Two identical brackets tie together the air cylinder, pivot and lower electrode holder of a welding gun, so that the squeeze stays between them.

Origin at the pivot; x toward the electrodes, y up.
- 25 mm pins: pivot (0, 0); holder (112, −26) and (−25, −85).
- Cylinder trunnion (−220, 272), in a pressed bush of 23 mm outside diameter.
- A 20 mm stud, gripped, at (−12, 205).
- A fixed 20 mm frame pin near (−62, 205) must limit the bracket's rocking to 4 mm there.
- Valve on M6 threads at (−253, 155) and (−203, 210).
- Width available between cylinder and frame: 12.9 mm. Transformer above y = 365.
- Every weld: the cylinder pushes its trunnion with 6.55 kN, away from a lever eye at (112, 226); the electrodes, at x = 430, are forced apart with 3.64 kN. The pair shares both.
- Spatter. 800 a year.

With 12.9 mm to fit in, I take 12.7 mm plate and let the width of the profile carry the load. Rolled plate of this thickness may be 0.5 mm over, which would bind against the frame, so it is measured before cutting, and any over 12.8 mm is skimmed to 12.7 mm. The neck above the pivot is the weakest place. Half the cylinder's push bends it with 3.24 kN × 202 mm − 0.45 kN × 176 mm = 576 N m, and a neck 78 mm wide sees about 45 MPa. That returns with every weld, so I choose 7075-T6, which stands more repeated stress than 6061-T6.

From the neck the plate spreads back to the trunnion and valve, and forward in a toe to the front holder pin. The neck's inner corners have radii of 40 mm in front, at its foot, and 20 mm behind, at its top.

Laser cutting gives the outline; bores are reamed on the mill because they set the electrodes' alignment. The frame pin passes through a 24 mm hole, whose 4 mm of play is the stop for the rocking. The stud's hole is 19.97 mm, for a press fit.

CAD program (build123d, mm):

```python
"""Cylinder bracket. The origin is the gun's, on the robot's tool flange; the pivot lies at (15, -730)."""

import math
from typing import NamedTuple
from build123d import *

SLOT_PLAY = 1  # along the slot for a dowel that only clocks
CUTTER_R = 19.05 / 2
PITCH = {3: 0.5, 4: 0.7, 5: 0.8, 6: 1, 8: 1.25, 10: 1.5, 12: 1.75, 16: 2, 20: 2.5}
WAYS = {"+X": (1, 0, 0), "-X": (-1, 0, 0), "+Y": (0, 1, 0), "-Y": (0, -1, 0), "+Z": (0, 0, 1), "-Z": (0, 0, -1)}
CENTRE = ((0, 0),)


def oblong(u0, v0, u1, v1, r=0):
    return ((u0, v0, r), (u1, v0, r), (u1, v1, r), (u0, v1, r))


def swung(corners, angle, about=(0, 0)):
    c, s = math.cos(math.radians(angle)), math.sin(math.radians(angle))
    return tuple((about[0] + c * u - s * v, about[1] + s * u + c * v, *r) for u, v, *r in corners)


def site(axis, level, spot=(0, 0)):
    """The place on a face, with its z along the axis."""
    u, v = spot
    origin = {"X": (level, u, v), "Y": (u, level, v), "Z": (u, v, level)}[axis[1]]
    return Plane(origin, x_dir=(0, 1, 0) if axis[1] == "X" else (1, 0, 0), z_dir=WAYS[axis]).location


def sites(feature):
    return [site(feature.axis, feature.level, spot) for spot in feature.spots]


class Flat(NamedTuple):
    """An oblong pad, milled flat."""
    axis: str
    level: float
    size: tuple
    spots: tuple = CENTRE


class Tapped(NamedTuple):
    """Threads `depth` deep; the tap drill goes on to `core`, or three pitches further."""
    axis: str
    level: float
    spots: tuple
    m: int
    depth: float
    through: bool = False
    fine: float = 0
    core: float = 0

    @property
    def pitch(self):
        return self.fine or PITCH[self.m]

    @property
    def drill(self):
        return round(self.m - self.pitch + 0.001, 1), self.core or self.depth + 3 * self.pitch

    def section(self):
        d, deep = self.drill
        tip = [(0, -self.depth)] if self.through else [(d, -self.depth), (d, -deep), (0, -deep - d / 2 * math.tan(math.radians(20)))]
        return [(0, 1), (self.m, 1), (self.m, -self.depth), *tip]


class Reamed(NamedTuple):
    """H7 holes for dowels and pins."""
    axis: str
    level: float
    spots: tuple
    d: float
    depth: float

    def section(self):
        return [(0, 1), (self.d, 1), (self.d, -self.depth), (0, -self.depth)]


class Slotted(NamedTuple):
    """A slot for a dowel of diameter d. It fits across, and leaves SLOT_PLAY toward the pilot or first dowel at `about`"""
    axis: str
    level: float
    spots: tuple
    d: float
    depth: float
    about: tuple = (0, 0)


class Sheet(NamedTuple):
    """A flat blank with its holes (spots, diameter) and windows; each bend is (x at which it starts, angle)."""
    t: float
    corners: tuple
    holes: tuple = ()
    windows: tuple = ()
    bends: tuple = ()

    @property
    def radius(self):
        return round(1.5 * self.t)

    def allowance(self, angle):
        return math.radians(abs(angle)) * (self.radius + 0.43 * self.t)

    def flange(self, k):
        """Where the flat lies after its first k bends."""
        at = Location()
        for x, angle in self.bends[:k]:
            z = self.t + self.radius if angle > 0 else -self.radius
            at = at * Pos(x, 0, z) * Rot(0, -angle, 0) * Pos(-x - self.allowance(angle), 0, -z)
        return at


PIVOT, CYLINDER_PIVOT, PIN_D = (15, -730), (-205, -458), 25


def from_pivot(*spots):
    return tuple((PIVOT[0] + u, PIVOT[1] + v) for u, v in spots)


EQUALISER_PIN_SPOT, EQUALISER_STUD_SPOT, FLOAT_PLAY = (-62, 205), (-12, 205), 4  # from the pivot; the play of the pin in the brackets
FLOAT = math.degrees(FLOAT_PLAY / math.hypot(*EQUALISER_PIN_SPOT))
BRACKET_PLATE = 12.7
CYLINDER_BUSH = (20, 23, 12)
FLOAT_HOLE = Reamed("+Z", BRACKET_PLATE, swung([EQUALISER_PIN_SPOT], -FLOAT / 2, PIVOT), 20 + FLOAT_PLAY, 14)
VALVE_SPOTS = ((-238, -575), (-188, -520))
HOLDER_PINS = ((112, -26), (-25, -85))  # from the pivot; they take the weld force
CYLINDER_BRACKET = Sheet(BRACKET_PLATE, ((-60, -440, 40), (-180, -400, 20), (-255, -420, 15), (-255, -592, 8), (-165, -592, 8), (-150, -535, 30), (-76, -535, 20), (-66, -660, 60),
                                         (-56, -760, 40), (-36, -840, 22), (12, -840, 22), (50, -788, 40), (150, -778, 20), (150, -734, 20), (50, -700, 30), (8, -660, 40),
                                         (22, -505, 20)))
CYLINDER_BRACKET_CUTS = (Tapped("+Z", BRACKET_PLATE, VALVE_SPOTS, 6, 14, True), Reamed("+Z", BRACKET_PLATE, (CYLINDER_PIVOT,), CYLINDER_BUSH[1], 14), FLOAT_HOLE,
                         Reamed("+Z", BRACKET_PLATE, from_pivot(EQUALISER_STUD_SPOT), 19.97, 14), Reamed("+Z", BRACKET_PLATE, from_pivot((0, 0), *HOLDER_PINS), PIN_D, 14))


def outline(corners):
    """A polygon; a third number rounds that corner."""
    with BuildSketch() as sketch:
        Polygon(*[c[:2] for c in corners], align=None)
        for u, v, r in (c for c in corners if len(c) > 2 and c[2]):
            fillet(sketch.vertices().sort_by_distance((u, v, 0))[0], r)
    face = sketch.face()
    return face if face.normal_at().Z > 0 else -face


def revolved(section):
    """A solid about z from corners (diameter, z)."""
    with BuildPart() as part:
        revolve(Plane.XZ * outline([(d / 2, *rest) for d, *rest in section]), Axis.Z)
    return part.part


def machine(*features, at=Location()):
    for feature in features:
        if isinstance(feature, Flat):
            with BuildPart() as pass_over:
                with BuildSketch():
                    RectangleRounded(*feature.size, CUTTER_R)
                extrude(amount=25)
            cutter = pass_over.part
        elif isinstance(feature, Slotted):
            toward = (sites(feature)[0].inverse() * site(feature.axis, feature.level, feature.about)).position
            with BuildPart() as slot:
                with BuildSketch():
                    SlotCenterToCenter(SLOT_PLAY, feature.d, math.degrees(math.atan2(toward.Y, toward.X)))
                extrude(amount=-feature.depth)
            cutter = slot.part
        else:
            cutter = revolved(feature.section())
        add([at * place * cutter for place in sites(feature)], mode=Mode.SUBTRACT)


def blank(sheet):
    edge, windows = outline(sheet.corners), [outline(w) for w in sheet.windows]
    with BuildSketch() as flat:
        add(edge)
        for window in windows:
            add(window, mode=Mode.SUBTRACT)
        for spots, d in sheet.holes:
            with Locations(*spots):
                Circle(d / 2, mode=Mode.SUBTRACT)
    return flat.face()


def folded(sheet, *cuts):
    """Flange by flange and bend by bend; the cuts are made in the last flange."""
    flat, start = blank(sheet), -1000
    with BuildPart() as part:
        for k, (x, angle) in enumerate((*sheet.bends, (1000, 0))):
            flange = Solid.extrude((flat & outline(oblong(start, -1000, x, 1000))).face(), (0, 0, sheet.t))
            add(sheet.flange(k) * flange)
            if angle:
                line = Axis((x, 0, sheet.t + sheet.radius), (0, -1, 0)) if angle > 0 else Axis((x, 0, -sheet.radius), (0, 1, 0))
                revolve(sheet.flange(k) * flange.faces().sort_by(Axis.X)[-1], line.located(sheet.flange(k)), abs(angle))
            start = x + sheet.allowance(angle)
        machine(*cuts, at=sheet.flange(len(sheet.bends)))
    return part.part


result = folded(CYLINDER_BRACKET, *CYLINDER_BRACKET_CUTS)
```
